- Carries a belt idler below a sliding clamp, so that the belts of a lift can be tightened.
- Datum: the underside of the 15 mm steel carriage plate it hangs from.
- Plate: a slot 14.2 mm wide allows 30 mm of travel. A clamping washer, 23 mm across and 4 mm thick, lies on top with an M8 screw through it.
- A jack screw in the plate pushes the piece along the slot, at half the plate's thickness.
- Idler: bought, on a sleeve 16 mm across and 25 mm long with an 8 mm bore. The sleeve's upper end sits 24 mm below the plate, and an M8 screw comes up through it.
- Belt force: up to 800 N sideways at the idler's middle, 36.5 mm below the plate.
- 200 a year, indoors.

One turned piece does three jobs: spacer, slide and nut for both screws.

The body is 25 mm across and 24 mm long, which sets the idler at its height and gives a shoulder wider than the slot to clamp against. The neck is 14 mm across, with 0.2 mm of play in the slot. It is 14 mm long in a 15 mm plate, so the washer bears on the plate and the screw really clamps. The jack screw meets the neck at half the plate's depth.

Belt force gives 800 x 36.5 = 29 N m. If the clamp slackened and the neck had to take it, the stress round the M8 thread would be about 120 MPa. C45 stands that, and resists the jack screw's tip.

It is drilled right through and tapped M8 from each end, 16 mm deep, then blackened.

The part in OpenSCAD (millimetres):

```openscad
// Idler spacer. Carries the idler. Its neck runs in the carriage's slot, and a screw from above clamps it.
//
// z = 0 is its lower end, on the idler's sleeve; the plate's underside is at z = 24.

$fn = 96;
eps = 0.01;

PITCH = 1.25;  // M8 coarse thread, ISO 261
LEAD_IN = 0.5;
CARRIAGE_Z = 195;
PULLEY_Z = 147;
PULLEY_W = 23;
IDLER_L = 25;
SPACER_D = 25;
SPACER_NECK = 14;
SPACER_NECK_L = 14;
SPACER_TAP = 16;

IDLER_Z = PULLEY_Z + (PULLEY_W - IDLER_L) / 2;
SPACER_L = CARRIAGE_Z - IDLER_Z - IDLER_L;
SPACER_H = SPACER_L + SPACER_NECK_L;
SPACER_OUTSIDE = [
    [SPACER_D / 2, 0],
    [SPACER_D / 2, SPACER_L],
    [SPACER_NECK / 2, SPACER_L],
    [SPACER_NECK / 2, SPACER_H - LEAD_IN],
    [SPACER_NECK / 2 - LEAD_IN, SPACER_H]
];

difference() {
    rotate_extrude()
        polygon(concat([[0, 0]], SPACER_OUTSIDE, [[0, SPACER_H]]));

    translate([0, 0, -eps])
        cylinder(d = 8 - PITCH, h = SPACER_H + 2 * eps);
    for (z = [SPACER_H - SPACER_TAP, -eps])
        translate([0, 0, z])
            cylinder(d = 8, h = SPACER_TAP + eps);
}
```
